The steered drive wheel of a 340 kg sweeper turns about this pin, which is bolted to the fork's crown by four M8 on a 62 mm circle; the floor is 272 mm below the crown's top face, and the tyre can push there with 1,040 N. Upward from that face come a 40 mm shaft seal at 15 to 22 mm, two taper roller bearings of 30 mm bore and 17.25 mm width starting at 24 and 80 mm, then a gear of 25 mm bore and 22 mm height that brings up to 90 N m, with a washer and two thin M20 × 1.5 nuts that set the bearings. The top, at 143 to 153 mm, centres a bracket through a 16 mm bush and holds a 12 mm magnet carrier for an angle sensor; 300 are made a year.

Every neighbour is round and slides on from the top, so the pin steps down from 40 to 30, 25, 20 and 15.95 mm, all turned in one axis from C45. That common axis also keeps the bracket and sensor true to the bearings.

The worst section is the 30 mm seat at the lower bearing's shoulder. It lies 272 + 24 = 296 mm above the floor, so 1,040 N makes 308 N m and 116 MPa, about a third of the steel's yield. That figure leaves out the notch: driving and braking bend the shoulder's inner corner to and fro, and a fatigue crack could start from a sharp one. This corner therefore has a radius of 0.8 mm, which clears the bearing's own 1 mm corner. The notch still raises the stress about 1.9 times, to 220 MPa at 1,040 N, a little over the 210 MPa or so that turned C45 bears to and fro without end. But that push would speed 340 kg up by 3 m/s² and is rare; ordinary starts and stops, at half of it or less, make at most 110 MPa.

The 30 and 25 mm seats each end 0.75 mm short of the part they carry. The nuts therefore clamp through gear and bearing and never bottom on a step. A milled keyway for an 8 × 7 × 20 key takes the gear's torque. The 82 mm flange is 12 mm thick and tapped, so its screws go in from below the crown.

CAD program (FreeCAD, mm):

```python
"""Kingpin."""

import math
import FreeCAD as App
import Part
from FreeCAD import Vector

CROWN_CIRCLE = 62
KINGPIN = dict(out=[(82, 12), (40, 24), (30, 96.5), (25, 118.5), (20, 143), (15.95, 153)], grooves=[(17.7, 118.5, 3)])  # seats for two 30206, M20 x 1.5, pilot for the servo bracket
HOLDER_SEAT = (12.1, 10)
BREAK = 0.5  # lead-in chamfers
SEAT_FILLET = 0.8  # at the lower bearing's shoulder, against fatigue; the bearing's own corner is 1
KINGPIN_KEY = (8, 7, 20, 107.5)
X = Vector(1, 0, 0)
Z = Vector(0, 0, 1)


def circled(d, count, at=(0, 0), first=45):
    return [(at[0] + d / 2 * math.cos(a), at[1] + d / 2 * math.sin(a)) for k in range(count) for a in [math.radians(first + 360 * k / count)]]


def bored(shape, d, points, z0, z1):
    """Upright holes in the shape."""
    return shape.cut([Part.makeCylinder(d / 2, z1 - z0, Vector(x, y, z0), Z) for x, y in points])


def stepped(steps):
    """The line (r, z) of a turned outside, with its standing corners chamfered."""
    line, z0 = [], 0
    for k, (d, z1) in enumerate(steps):
        free = [not 0 <= j < len(steps) or d > steps[j][0] for j in (k - 1, k + 1)]
        line += [(d / 2 - BREAK, z0), (d / 2, z0 + BREAK)] if free[0] else [(d / 2, z0)]
        line += [(d / 2, z1 - BREAK), (d / 2 - BREAK, z1)] if free[1] else [(d / 2, z1)]
        z0 = z1
    return line


def spun(points):
    """A solid of revolution about z from its section (r, z)."""
    section = Part.makePolygon([Vector(r, 0, z) for r, z in points + points[:1]])
    return Part.Face(section).revolve(Vector(0, 0, 0), Z, 360)


def turned(out, grooves=()):
    piece = spun(stepped(out) + [(0, out[-1][1]), (0, 0)])
    for d, z, width in grooves:
        piece = piece.cut(spun([(d / 2, z), (d, z), (d, z + width), (d / 2, z + width)]))
    return piece.removeSplitter()


def keyway(key, d, height):
    """The cutter for a shaft's keyway, DIN 6885."""
    x = d / 2 - key[1] / 2 - 0.5
    r = key[0] / 2
    low, high = key[3] - key[2] / 2, key[3] + key[2] / 2
    a, b = Vector(x, -r, low + r), Vector(x, r, low + r)
    c, e = Vector(x, r, high - r), Vector(x, -r, high - r)
    outline = Part.Wire([
        Part.Arc(a, Vector(x, 0, low), b).toShape(),
        Part.LineSegment(b, c).toShape(),
        Part.Arc(c, Vector(x, 0, high), e).toShape(),
        Part.LineSegment(e, a).toShape(),
    ])
    return Part.Face(outline).extrude(X * height)


top = KINGPIN["out"][-1][1]
(_, shoulder), (seat, _) = KINGPIN["out"][1:3]  # the lower bearing's
pin = turned(**KINGPIN)
foot = [
    e for e in pin.Edges
    if isinstance(e.Curve, Part.Circle)
    and abs(e.Curve.Radius - seat / 2) < 1e-4
    and abs(e.Curve.Center.z - shoulder) < 1e-4
]
pin = pin.makeFillet(SEAT_FILLET, foot)
pin = pin.cut(keyway(KINGPIN_KEY, 25, 8))
pin = bored(pin, 8, circled(CROWN_CIRCLE, 4), 0, 12)
pin = bored(pin, HOLDER_SEAT[0], [(0, 0)], top - HOLDER_SEAT[1], top)

result = pin
Part.show(result)
```
